A fuse link's tail holds a small lever cocked. When the link melts, this spring must throw the lever round and pull the tail out of the fuse tube.

- The lever is a channel, 21 mm wide inside, turning on a 5 mm shaft that also passes through the spring.
- The spring works between the lever's floor and a fixed seat on the opposite side of the shaft. Both lie along the cocked lever, and neither is more than 8 mm from the shaft's axis.
- Lever travel: 115°.
- Torque: 0.6 to 0.7 Nm cocked, so that the link isn't overloaded, and at least 0.1 Nm left at the end of the travel.
- It may stay cocked for many years outdoors, and works a few times in its life.

With 115° of travel and a ceiling on the cocked torque, the spring has to be soft and well wound up. That means many turns. I use 1.8 mm wire that makes 9.5 turns at 12.6 mm mean diameter when cocked. The rate is 190,000 × 1.8⁴ / (64 × 12.6 × 9.5) = 260 Nmm per radian. Wound 145° from free it gives 0.66 Nm, and with 30° left after the throw it still gives 0.14 Nm.

The cocked coil is just under 20 mm long, so it fits the 21 mm channel, and 14.4 mm outside. Its 10.8 mm inside leaves ample room round the shaft as it winds up.

Its half turn puts the two ends on opposite sides of the shaft, so both straight legs run along the cocked lever: 16 mm on the fixed seat and 24 mm on the lever's floor. Straight legs need no hooks. The wire sees about 1,150 MPa when cocked, which calls for hard-drawn stainless spring wire.

The program draws the spring free, as it is wound: its legs stand 145° apart, with 9.1 turns at 13.2 mm mean diameter. Cocking closes it to the 9.5 turns at 12.6 mm. A spring wound with its legs already parallel would have no torque when cocked, and would not throw the lever.

The part in CadQuery (millimetres):

```python
"""Flipper spring, drawn free, as it is wound. Cocking brings its legs parallel."""

import math
import cadquery as cq

# Cocked
COIL_WIRE, COIL_D, COIL_TURNS, COIL_PITCH, COIL_LEGS = 1.8, 12.6, 9.5, 1.9, (16, 24)

# Free: the same length of wire in fewer, wider turns
COIL_FREE = 145  # degrees between the legs
FREE_TURNS = COIL_TURNS - COIL_FREE / 360
FREE_D = COIL_D * COIL_TURNS / FREE_TURNS
FREE_PITCH = COIL_PITCH * COIL_TURNS / FREE_TURNS

ARCS = round(2 * COIL_TURNS)  # equal arcs, each a little under half a turn
ARC_TURNS = FREE_TURNS / ARCS
ARC_RISE = FREE_PITCH * ARC_TURNS

arc = cq.Wire.makeHelix(FREE_PITCH, ARC_RISE, FREE_D / 2).Edges()[0]
helix = cq.Wire.assembleEdges(
    [
        arc.moved(cq.Location((0, 0, k * ARC_RISE), (0, 0, 1), 360 * ARC_TURNS * k))
        for k in range(ARCS)
    ]
)

start = cq.Plane(
    origin=(FREE_D / 2, 0, 0),
    xDir=(1, 0, 0),
    normal=(0, math.pi * FREE_D, FREE_PITCH),
)
spring = (
    cq.Workplane(start)
    .circle(COIL_WIRE / 2)
    .sweep(helix, isFrenet=True, transition="transformed")
)

ends = spring.faces("%PLANE").sort(lambda f: f.Center().z).vals()
for end, leg, turn in zip(ends, COIL_LEGS, (0, math.radians(COIL_FREE))):
    along = cq.Vector(-leg * math.sin(turn), -leg * math.cos(turn), 0)
    spring = spring.union(
        cq.Workplane(obj=cq.Solid.extrudeLinear(end, along))
    )

result = spring
```
